- Connects a gearmotor to the worm that moves an underwater vehicle's elevators, inside a greased case.
- Datum: middle of the worm's thread; plus is toward the motor.
- Worm: bore 12 mm, from −15 to 27, with a 4 mm pin hole at 21.
- Two angular-contact bearings, face to face: 7000 (bore 10) from −30 to −22, and 7002 (bore 15) from 45.5 to 54.5. End play 0.1 mm at most.
- Motor shaft: 8 mm diameter, its end at 32, with a flat from 32 to 47 that lies 3 mm from the axis. The motor's plate starts at 54.5.
- Loads: 2.1 N·m at 133 rpm, and 1.2 kN of thrust in either direction.
- One a year.

Thrust decides this shaft, since 2.1 N·m is little for 12 mm. It is turned from 316 bar, which won't rust if water gets past a seal.

Toward the motor, the worm pushes on a 17 mm collar at 27, and the collar's other side bears on the 7002. The other way, the pin takes the thrust: 1,200/(2 × 12.6 mm²) = 48 MPa. From there it goes into the 7000 through the step from 12 to 10 mm. That step has only a 0.1 mm edge break, because the bearing's own corner, which may be up to 0.6 mm, takes its share too: at least 10.5 mm² touches, at 115 MPa or less. A 0.3 mm chamfer could leave only 3.2 mm², at some 375 MPa, under which 316 could give way and let the end play grow.

Both bearing shoulders are finished to suit the fitted case, because end play at the worm becomes play at the elevator.

An 8 mm bore from the front, down to 31, takes the motor's shaft with 1 mm to spare. An M4 set screw at 39 bears on its flat, in the collar, where the wall is 4.5 mm. The shaft ends at 54, half a millimetre short of the motor's plate.

The part in build123d (millimetres):

```python
"""Worm shaft."""

from collections import namedtuple
from build123d import *

PORT_THREAD = 12.7
POWER_THREAD = 19.05
WORM_BORE, WORM_HUB, WORM_PIN_Z = 12, (20, 27), 21  # a hub: diameter, end
WORM_BEARINGS_Z = (-30, 45.5)
MOTOR_PLATE_Z = (54.5, 60.5)
WORM_SCREW_Z = 39
PITCH = {3: 0.5, 4: 0.7, 5: 0.8, 6: 1, 8: 1.25, 10: 1.5, 12: 1.5, PORT_THREAD: 1.27, 16: 2, POWER_THREAD: 1.5875}
BEARINGS = {"6000": (10, 26, 8), "7000": (10, 26, 8), "7002": (15, 32, 9), "6804": (20, 32, 7)}
GRIP = 0.005  # in radius: seats of pressed bearings are M7 and k5
Bore = namedtuple("Bore", "place d depth tap thread pitch sink reamed", defaults=(0, 0, 0, 0, False))


def spot(at, out):
    """A place on a face, with z pointing out of it."""
    return Location(Plane(at, z_dir=out))


def lift(z):
    return Pos(0, 0, z)


def plain(places, d, depth, under=0, reamed=False):
    return [Bore(p * lift(-under), d, depth, reamed=reamed) for p in places]


def tapped(places, size, thread, under=0, pitch=None, through=0):
    """Tapped holes that start so far under the places; through: the wall that they pass."""
    pitch = pitch or PITCH[size]
    thread = thread or through + 2.5 * pitch
    steps = 20 if size - pitch <= 13 else 4  # stock drills to the millimetre
    return [Bore(p * lift(-under), round((size - pitch) * steps) / steps, max(thread + 2.5 * pitch, through + 1), size, thread, pitch) for p in places]


def drill(bores, lofted=False):
    """Cuts the holes, with their threads, countersinks and drill points, from the part being built. Lofted faces are cut with spline tools."""
    tools = []
    for b in bores:
        r = b.d / 2
        mouth = [(b.sink / 2 + 1, 1), (r, r - b.sink / 2)] if b.sink else [(b.tap / 2, 1), (b.tap / 2, -b.thread), (r, -b.thread)] if b.tap else [(r, 1)]
        section = Face(Wire.make_polygon([(x, 0, z) for x, z in [(0, 1), *mouth, (r, -b.depth), (0, -b.depth - 0.6 * r)]]))
        tools.append(Solid.revolve(section, 360, Axis.Z).moved(b.place))
    add([tool.transform_geometry(Matrix()) for tool in tools] if lofted else tools, mode=Mode.SUBTRACT)


def outline(points, plane=Plane.XZ):
    """A closed sketch through the points; a third number chamfers that corner, or rounds it if negative."""
    with BuildSketch() as sketch:
        Polygon(*[p[:2] for p in points], align=None)
        for x, y, size in (p for p in points if len(p) > 2):
            corner = sketch.vertices().sort_by_distance((x, y, 0))[0]
            chamfer(corner, size) if size > 0 else fillet(corner, -size)
    return plane * sketch.sketch


WORM_SCREW = spot((0, 8, WORM_SCREW_Z), (0, 1, 0))


def cross_hole(z, radius, d):
    return plain([spot((radius, 0, z), (1, 0, 0))], d, 2 * radius + 1, reamed=True)


WORM_SHAFT_BORES = tapped([WORM_SCREW], 4, 6, -0.5) + cross_hole(WORM_PIN_Z, WORM_BORE / 2, 4)

rear, front, end, seat = WORM_BEARINGS_Z[0] + BEARINGS["7000"][2], WORM_BEARINGS_Z[1], MOTOR_PLATE_Z[0] - 0.5, WORM_BORE / 2 - 0.01
with BuildPart() as part:
    revolve(outline([(0, WORM_BEARINGS_Z[0]), (5, WORM_BEARINGS_Z[0], 0.5), (5, rear), (seat, rear, 0.1), (seat, WORM_HUB[1]), (8.5, WORM_HUB[1]),  # the step's edge is only broken: the 7000 bears on what is left
                     (8.5, front), (7.5 + GRIP, front), (7.5 + GRIP, end, 0.5), (4, end), (4, 31), (0, 31)]), Axis.Z)
    drill(WORM_SHAFT_BORES)

result = part.part
```
